The vise handle is an 18 mm steel bar, 400 mm long, that slides in an 18.5 mm hole through a 50 mm round hub. It needs something on each end to keep it from dropping out.

One end has to be fitted after the bar is through the hub, with hand tools, and must then stay on. The handle weighs about 0.9 kg and falls up to 350 mm onto this part, many times a day. People also push on it with the palm, so no sharp edges. The bar's ends may be machined. Two per bench makes 120 a year.

Each fall brings about 0.9 x 9.81 x 0.35 = 3 J, so I want solid steel seated squarely on the bar's end, and a joint that can be made after the bar is in the hub. An M12 stud screwed into the bar with thread lock does both.

The head is 30 mm across, nearly 6 mm wider than the hub's hole all round, and 10 mm thick. Its rims are rounded 4 mm and a low dome finishes the end, for the palm. The flat left underneath is 22 mm across and covers the bar's end.

The stud is 18 mm long. Its first 4 mm are relieved to 9.5 mm, so the thread can run out and the head pulls up tight. The knob is turned from C45 bar, parted off, domed in a threaded bush and blackened.

CAD program (CadQuery, mm):

```python
"""Handle knob."""

import math

import cadquery as cq

KNOB_D, KNOB_H, KNOB_R, CAP_D, CAP_H = 30, 10, 4, 19, 5
STUD_D = 12
STUD_L = 18
NECK_D = 9.5
NECK_L = 4


def dome(d, h):
    r = (d**2 / 4 + h**2) / (2 * h)
    half = math.asin(d / 2 / r) / 2
    return (
        cq.Workplane("XZ")
        .moveTo(0, h)
        .threePointArc((r * math.sin(half), h - r + r * math.cos(half)), (d / 2, 0))
        .lineTo(0, 0)
        .close()
        .revolve(360, (0, 0, 0), (0, 1, 0))
    )


stud = (
    cq.Workplane("XY", origin=(0, 0, -STUD_L))
    .circle(STUD_D / 2)
    .extrude(STUD_L - NECK_L)
    .faces("<Z")
    .edges()
    .chamfer((STUD_D - NECK_D) / 2)
)
neck = cq.Workplane("XY").circle(NECK_D / 2).extrude(-NECK_L)
knob = (
    cq.Workplane("XY")
    .circle(KNOB_D / 2)
    .extrude(KNOB_H)
    .edges("%CIRCLE")
    .fillet(KNOB_R)
    .union(neck)
    .union(stud)
    .union(dome(CAP_D, CAP_H).translate((0, 0, KNOB_H)))
)

result = knob
```
